The top of a seed elevator needs a seat for its head shaft on each side, left and right; 20 a year. Coordinates are in mm: x outward from the machine's centre line, y forward from the shaft's axis.

- Post below: 20 square, centred at (115, 36)
- Seed duct: its steel side at x = 44.4, from y = 11 to 67
- Bearing: holes at (61, ±31.5), for M6 bolts that come up from below and set its height; the shaft runs 28 above our top face
- Plastic hood on top: one M6 screw at (55, 73)
- Emergency stop's bracket, right side only: M4 screws at x = 86 and 106, y = 39 and 67

The hopper's open mouth lies 5 mm below the part, up to y = −9; cover as little of it as possible. A jammed chain pulls each bearing down with 150 N. Post and duct are welded steel.

Everything here stands on one level, so a flat plate does it. All holes go through, so the same piece turned over serves the other side. The left one then has four spare M4 holes, which costs less than a second part.

I choose S235, 6.35 mm thick. It is laser cut, then the M6 and M4 holes are drilled and tapped; the thickness gives six turns of M6 for the bearing's bolts.

The main area runs from the duct's side at x = 44.4 to 128, which is 3 mm past the post and leaves room for a weld. The post's inboard side must stay unwelded: the M4 hole at (106, 39) reaches 1 mm past the post's face there, and a weld would run into its thread. The other three sides are welded, and the bearing's load presses the plate onto the fourth. Behind the shaft only a tongue 30 mm wide goes on, to carry the rear bearing bolt and leave the hopper's mouth open.

The bearing sits 44 mm inboard of the post: 150 × 44 = 6,600 N mm. It also sits 36 mm behind the post's middle, which twists the plate with 150 × 36 = 5,400 N mm. If only the 20 mm strip over the post bore both, less the 4 mm that an M4 hole takes from it, it would see 61 MPa in bending and about 32 MPa in shear. Together that is like 83 MPa of tension, and S235 yields at 235. The weld to the duct helps further.

CAD program (CadQuery, mm):

```python
"""Head plate, as it lies on the right. The shaft's axis is at y = 614 here, and z = 0 is the middle of the thickness."""

import cadquery as cq

SIDES = (-1, 1)  # back, front
TUBE = 20
HALF = TUBE / 2
SHEET = 1.9
THICK = 6.35
LONG_X = 115
BLOCK_BOLTS = 63
STOP_BUTTON_AT = (185, 667)
STOP_BRACKET_SCREWS = [(x, STOP_BUTTON_AT[1] + side * 14) for x in (86, 106) for side in SIDES]
ELEVATOR_Y = 614
HEAD_BLOCK_X = 61
HEAD_PLATE_Y, HEAD_PLATE_STEP = (572, 612, 716), 74
DUCT_R = 42.5
DUCT_Y = ELEVATOR_Y + 67
HOOD_BOLT_X = 55
HOOD_BOLT_Y = DUCT_Y + 6

left, right = DUCT_R + SHEET, LONG_X + HALF + 3
bottom, step, top = HEAD_PLATE_Y

plate = (
    cq.Workplane("XY")
    .polyline(
        [
            (left, bottom),
            (HEAD_PLATE_STEP, bottom),
            (HEAD_PLATE_STEP, step),
            (right, step),
            (right, top),
            (left, top),
        ]
    )
    .close()
    .extrude(THICK / 2, both=True)
    .edges("|Z and (<X or >X or <Y)")  # all but the inner corner
    .fillet(3)
    .faces(">Z")
    .workplane(origin=(0, 0, 0))
    .pushPoints([(HEAD_BLOCK_X, ELEVATOR_Y + s * BLOCK_BOLTS / 2) for s in SIDES] + [(HOOD_BOLT_X, HOOD_BOLT_Y)])
    .hole(6)  # M6
    .pushPoints(STOP_BRACKET_SCREWS)
    .hole(4)  # M4
)

result = plate
```
